A spray nozzle hangs from a level tube, 14 mm in diameter with a 1.5 mm wall, at each side of a crop-spraying drone. The piece between them must:

- grip the tube anywhere along it, and at any angle round it;
- carry the nozzle body straight below. This is 17 mm across and has an M6 stud, 8 mm of which stands above the place where its 3 mm lock nut bears;
- let the body be turned to aim its fan, then locked by that nut;
- hold against a knock of about 1 N m round the tube;
- have its grip on the tube set with one key, from the side;
- resist crop spray.

We need 1,000 a year.

A slit ring with one cross screw can be slid and turned on the tube, then locked, without a hole in it. It is milled from a 6061 block, and the slit, 1.5 mm, is sawn. Against the spray it is then anodised, and its screw is stainless steel.

The ring is 26 mm outside, with a 6 mm wall. Its jaws point up, opposite the nozzle, and an M4 screw crosses them 16 mm from the tube's axis: clearance in one jaw, thread in the other. At 1.5 N m the screw pulls about 1.9 kN. Friction then holds at least 0.15 x 1.9 kN x 14 mm = 4 N m, less what the ring's stiffness takes.

Below, a block 17 mm wide ends in a flat 17 mm from the tube's axis. That leaves 10 mm of M6 thread, so the stud's 8 mm never touches the tube, and the lock nut has a flat to bear on. The clamp is 22 mm long, which keeps the nozzle from tipping along the tube.

The part in build123d (millimetres):

```python
"""Nozzle clamp. The tube's axis is z; +x is up, so the nozzle hangs toward -x."""

from build123d import *

CLEAR = {3: 3.4, 4: 4.5, 5: 5.5, 6: 6.4, 8: 8.4}  # ISO 273 clearance holes
SLIT = 1.5
DROP_D = 14
NOZZLE_CLAMP_W = 22
NOZZLE_CLAMP_BOLT = 16
NOZZLE_JAWS = 14
NOZZLE_SEAT = 17


def rod(start, way, d, length):
    return Solid.make_cylinder(d / 2, length, Plane(origin=start, z_dir=way))


def eared_ring(outside, ears):
    """A ring's outline with ears, each (from x, to x, thickness)."""
    with BuildSketch() as outline:
        Circle(outside / 2)
        for start, end, thick in ears:
            with Locations(((start + end) / 2, 0)):
                Rectangle(end - start, thick)
        corners = outline.vertices().filter_by(lambda v: abs(v.Y) > 1)
        fillet(corners.filter_by(lambda v: Vector(v).length < outside / 2 + 0.01), 4.5)
    return outline.sketch


def pinch_hole(x, d):
    """Clearance in the jaw on the +y side, thread in the one on the -y side."""
    return [rod((x, 0, 0), (0, 1, 0), CLEAR[d], 30), rod((x, 0, 0), (0, -1, 0), d, 30)]


def nozzle_clamp_outline():
    return eared_ring(DROP_D + 12, [(0, NOZZLE_CLAMP_BOLT + 4.5, NOZZLE_JAWS), (-NOZZLE_SEAT, 0, 17)])


outline = nozzle_clamp_outline()
bore = DROP_D
width = NOZZLE_CLAMP_W
holes = pinch_hole(NOZZLE_CLAMP_BOLT, 4) + [rod((0, 0, 0), (-1, 0, 0), 6, 30)]

with BuildPart() as clamp:
    extrude(outline, width / 2, both=True)
    Cylinder(bore / 2, width, mode=Mode.SUBTRACT)
    chamfer(clamp.edges().filter_by(GeomType.CIRCLE).filter_by(lambda e: abs(e.radius - bore / 2) < 0.01), 0.3)
    Box(60, SLIT, width, align=(Align.MIN, Align.CENTER, Align.CENTER), mode=Mode.SUBTRACT)
    add(holes, mode=Mode.SUBTRACT)

result = clamp.part
```
